This rod carries a thumb push down the back of a hand pipette to the arm that strips the used tip. It slides 10 mm in a Ø3.2 hole through a 3.5 mm web. Heights are from the web's underside.

- Return spring, bore 3.4 mm: stands on the web, top held at +64.5. It gives 3.2 N at rest, 5.9 N at full travel. The rod's rest stop is the web's underside.
- Button: blind hexagonal hole, 2.8 mm across flats, from +65.05 to +72.
- Arm: a channel round the rod, radius 1.6 inside and 2.2 outside. Push on its top edge, at −0.6.
- Arm's sprung hook: enters sideways between −25.2 and −23.8 and lifts the arm back. Its free tip stands 0.37 mm from the rod's axis. It must snap in as the arm is pushed up.

The tip resists with up to 7 N; the button has its own end stop. Alcohol wiping, 4 to 40 °C. 50,000 a year.

The rod needs a shoulder on each side of the web, both wider than the 3.2 mm hole, so two solid collars could not be assembled. I use plain Ø3 bar, 99 mm long, with grooves for two standard 1.9 mm E-clips. The lower clip stops under the web and pushes the arm; the upper one holds the spring.

It is turned from 303 stainless, which cuts easily and stands alcohol. Only the ends and grooves are cut, so the bright bar itself is the sliding surface. Strength is no issue: 7 N on the 2.84 mm² left at a clip groove is 2.5 MPa.

The hook's groove is 1.7 mm wide, giving the hook 0.1 mm below and 0.2 mm above. Its Ø1.6 floor keeps the hook sprung by 0.4 mm. A 1.2 mm chamfer leaves the lower end Ø0.6, so the hook's tip meets a cone and is wedged aside.

Near the top, the button's hexagonal hole closes into a groove 0.25 mm deep.

The part in FreeCAD (millimetres):

```python
"""Pushrod, built upright from its lower end at z = 0; the web's underside is then at z = 27.

Sizes that end in _Z or _ZS are heights on the whole pipette, where the web's underside is at 139.5.
"""

import FreeCAD as App
import Part
from FreeCAD import Vector

PIN_GROOVE = (3, 1, 0.25)  # from the pin's end, width, depth
WEB_Z = 139.5
END_CHAMFER = 0.3
PUSHROD_Z, PUSHROD_D, PUSHROD_L, PUSHROD_POINT = 112.5, 3, 99, 1.2
CLIP_GROOVE = 1.9
CLIP_T = 0.5
CLIP_ZS = (WEB_Z - CLIP_T, 204)
LATCH_GROOVE_Z, LATCH_GROOVE_D, LATCH_GROOVE_W = 114.2, 1.6, 1.7


def pin_groove(d, end):
    """What is turned off a pin that ends at that height, for a crush hole to close into."""
    back, width, depth = PIN_GROOVE
    base = Vector(0, 0, end - back)
    return Part.makeCylinder(d, width, base).cut(Part.makeCylinder(d / 2 - depth, width, base))


PUSHROD_GROOVES = [  # start, width, diameter
    (LATCH_GROOVE_Z - PUSHROD_Z, LATCH_GROOVE_W, LATCH_GROOVE_D), *[(z - PUSHROD_Z, CLIP_T + 0.05, CLIP_GROOVE) for z in CLIP_ZS]]

rod = Part.makeCylinder(PUSHROD_D / 2, PUSHROD_L)
rod = rod.makeChamfer(PUSHROD_POINT, [e for e in rod.Edges if e.CenterOfMass.z < 0.01])
rod = rod.makeChamfer(END_CHAMFER, [e for e in rod.Edges if e.CenterOfMass.z > PUSHROD_L - 0.01])
for start, width, d in PUSHROD_GROOVES:
    base = Vector(0, 0, start)
    ring = Part.makeCylinder(d / 2 + 1, width, base).cut(Part.makeCylinder(d / 2, width, base))
    rod = rod.cut(ring)
rod = rod.cut(pin_groove(PUSHROD_D, PUSHROD_L))

result = rod
Part.show(result)
```
